When a rack stands to one side on a lifting robot, its left and right lift arms try to swing by different amounts; this member ties the lower front pair together and takes 220 N m of twist. It spans 310.8 mm between two flanges, each 11 mm thick with a 28 mm hole, to which it is welded, on an axis 48 mm from the arms' 20 mm pivot shaft and 52 mm from their knee axis, where bars with eyes of 28 mm radius turn. One per robot, 1,500 a year.

Pure twist calls for a closed round section, and the bars' eyes leave a radius of 52 − 28 = 24 mm for it. I take S355 tube of 38 mm outside diameter, which keeps 5 mm of air.

With a 3 mm wall the shear stress is 220,000 x 19 / 101,800 = 41 MPa. Stiffness matters as much as strength, since the tube is there to keep both arms level. It twists by 220,000 x 311 / (80,000 x 101,800) = 0.0084 rad, under half a degree.

The bore of 32 mm is wider than the flanges' 28 mm holes, so the tube's whole end face stands on metal and can be welded all round outside. The tube itself is only sawn square to length. It has no holes and no machined seats, because the exact spacing is faced on the flanges after welding.

The part in build123d (millimetres):

```python
"""Lower tube."""

from build123d import *

LINK_T = 15
BUSH_FLANGE = 1.5
END_PLAY = 0.2
LINK_PITCH = END_PLAY + BUSH_FLANGE + LINK_T
UPPER_Y = 148
LOWER_Y = UPPER_Y + LINK_PITCH
OUTER_Y = LOWER_Y + LINK_PITCH
TUBE_D = 38
TUBE_WALL = 3
TUBE_FLANGE_T = 11
link_y = OUTER_Y

with BuildPart() as pipe:
    Cylinder(TUBE_D / 2, 2 * (link_y - LINK_T - TUBE_FLANGE_T))
    Hole(TUBE_D / 2 - TUBE_WALL)

result = pipe.part
```
